The wheelhead housing of our bench grinder hangs on its lift screw by a cap, which is yours to design. Datum is the housing's top face, on the screw's axis.

- **Housing:** 120 mm square, with an 82 H7 bore. The column inside rises to 7 mm below datum.
- **Screw:** 15 mm journal in a bush 17 mm outside and 8 mm long. Its collar faces up at 9 mm below datum, and its locking spacer faces down at 18 mm above. Between each of these and the cap goes a thrust bearing, 28 mm across and 9 mm thick.
- **Dial:** 98 mm across, lower edge 23.5 mm above datum, read against a 22 x 9 mm index plate on the cap's front.
- **Oil:** a press-in oiler, 8 mm across and 10 mm long, at the rear must feed the lift nut's gutter, 22 mm behind the axis.

Lifting takes 400 N. The air is full of abrasive dust. We make 500 a year and buy no dies.

A web between two thrust bearings carries the head. The screw leaves 27 mm between its faces and the bearings take 18 mm, so the web is 9 mm thick. At 400 N its shear is 400 / (π x 28.5 x 9) = 0.5 N/mm², so plain cast iron is ample. Sand casting gives the square plate and its round boss without a die, and the seats are then machined.

A pilot of 81.96 mm centres the cap in the housing's bore, so the screw runs in line with the column. It is 5 mm deep and stays 2 mm above the column at the lowest setting.

The plate is 13 mm thick. That leaves metal above and below the 8 mm oiler hole in its rear edge. A 5 mm way leads from there to a drip hole over the gutter.

The boss matches the dial's 98 mm and ends 0.5 mm below it, so the index plate, on a flat at the front, stands close to the graduations. Four M6 screws sit sunk in the corners, outside the boss.

The model, in FreeCAD:

```python
"""Column cap. Hangs the housing on the lift screw, between two thrust bearings. Origin: on the housing's top."""

import math
import FreeCAD as App
import Part
from FreeCAD import Vector

BACK = Vector(0, 1, 0)
FRONT = Vector(0, -1, 0)
UP = Vector(0, 0, 1)
DOWN = Vector(0, 0, -1)
FIT = 0.04
CLEAR = {3: 3.4, 4: 4.5, 5: 5.5, 6: 6.6, 8: 9, 10: 11, 12: 13, 16: 17}
COUNTERBORE = {4: 8, 5: 10, 6: 11, 8: 14}
THRUST_SEAT = 28.5
THRUST_WEB = 9
OUTER_THRUST = 34
SCREW_BUSH_D = 17
INNER_THRUST = OUTER_THRUST + THRUST_WEB
LIFT_SEAT_Z = 500
LIFT_DIAL_D = 98
HOUSING_W = 120
HOUSING_R = 3
HOUSING_Z = 217
HOUSING_H = 240
CAP_T = 13
CAP_BOSS_H = 10
CAP_HOLES = 98
CAP_SEAT = 6
CAP_SEAM = 0.6
CAP_ROUND = 1.5
CAP_PILOT_D = 82
CAP_PILOT = 5
CAP_HOLLOW = 40
DRIP_R = 22
CAP_Z = HOUSING_Z + HOUSING_H
INDEX_L = 22
INDEX_W = 9
INDEX_RIVETS = 16
INDEX_RIVET_DEPTH = 6


def tan(angle):
    return math.tan(math.radians(angle))


def row(count, pitch):
    """Evenly spaced places about zero."""
    return [(k - (count - 1) / 2) * pitch for k in range(count)]


def corners(width, depth):
    return [(x, y) for x in row(2, width) for y in row(2, depth)]


def spigot(at, way, d, length):
    shank = Part.makeCylinder(d / 2, length - 1, at, way)
    return shank.fuse(Part.makeCone(d / 2, d / 2 - 1, 1, at + way * (length - 1), way))


def drill(shape, places, way, d, depth):
    """Flat-ended holes."""
    return shape.cut([Part.makeCylinder(d / 2, depth, at, way) for at in places])


def drill_point(d):
    return d / 2 / tan(59)


def drill_blind(shape, places, way, d, depth):
    """Holes that end in a drill point, beyond their depth."""
    for at in places:
        bit = Part.makeCylinder(d / 2, depth, at, way)
        bit = bit.fuse(Part.makeCone(d / 2, 0, drill_point(d), at + way * depth, way))
        shape = shape.cut(bit)
    return shape


def screw_holes(shape, places, way, d, length, sunk):
    """Counterbored holes for socket screws."""
    shape = drill(shape, places, way, CLEAR[d], length)
    return drill(shape, places, way, COUNTERBORE[d], sunk)


CAP_INDEX = Vector(0, -LIFT_DIAL_D / 2 + 1.3, CAP_T + CAP_BOSS_H / 2)
CAP_WEB = [LIFT_SEAT_Z - z - CAP_Z for z in (INNER_THRUST, OUTER_THRUST)]
CAP_OILER = Vector(0, HOUSING_W / 2, CAP_T / 2 - 0.5)

cap = Part.makeBox(HOUSING_W, HOUSING_W, CAP_T, Vector(-HOUSING_W / 2, -HOUSING_W / 2, 0))
cap = cap.makeFillet(HOUSING_R, [e for e in cap.Edges if abs(e.CenterOfMass.z - CAP_T / 2) < 0.01])
cap = cap.makeChamfer(CAP_SEAM, [e for e in cap.Edges if abs(e.CenterOfMass.z) < 0.01])
cap = cap.makeFillet(CAP_ROUND, [e for e in cap.Edges if abs(e.CenterOfMass.z - CAP_T) < 0.01])

boss = Part.makeCylinder(LIFT_DIAL_D / 2, CAP_BOSS_H, Vector(0, 0, CAP_T))
index_flat = Part.makeBox(INDEX_L + 8, 3, INDEX_W + 1,
                          CAP_INDEX - Vector((INDEX_L + 8) / 2, 3, (INDEX_W + 1) / 2))
cap = cap.fuse(boss.cut(index_flat)).removeSplitter()

# Pilot and bearing seats
cap = cap.fuse(spigot(Vector(0, 0, 0), DOWN, CAP_PILOT_D - FIT, CAP_PILOT)).removeSplitter()
cap = drill(cap, [Vector(0, 0, CAP_WEB[0])], UP, SCREW_BUSH_D, THRUST_WEB)
for z, way in zip(CAP_WEB, (DOWN, UP)):
    cap = drill(cap, [Vector(0, 0, z)], way, THRUST_SEAT, CAP_T)
cap = drill(cap, [Vector(0, 0, CAP_T)], UP, CAP_HOLLOW, CAP_BOSS_H)

# Fixing screws
cap = screw_holes(cap, [Vector(x, y, CAP_T) for x, y in corners(CAP_HOLES, CAP_HOLES)], DOWN, 6, CAP_T, CAP_T - CAP_SEAT)

# Oiler, reamed after a smaller and deeper drill
cap = drill(cap, [CAP_OILER], FRONT, 8, 10)
cap = drill_blind(cap, [CAP_OILER], FRONT, 8 - 0.2, 10 + 2)

# Oil way and drip hole
cap = drill_blind(cap, [CAP_OILER], FRONT, 5, HOUSING_W / 2 - DRIP_R)
cap = drill_blind(cap, [Vector(0, DRIP_R, -CAP_PILOT)], UP, 4, CAP_PILOT + CAP_OILER.z)

# Index plate rivets
cap = drill_blind(cap, [CAP_INDEX + Vector(x, 0, 0) for x in row(2, INDEX_RIVETS)], BACK, 2, INDEX_RIVET_DEPTH)

result = cap
Part.show(result)
```
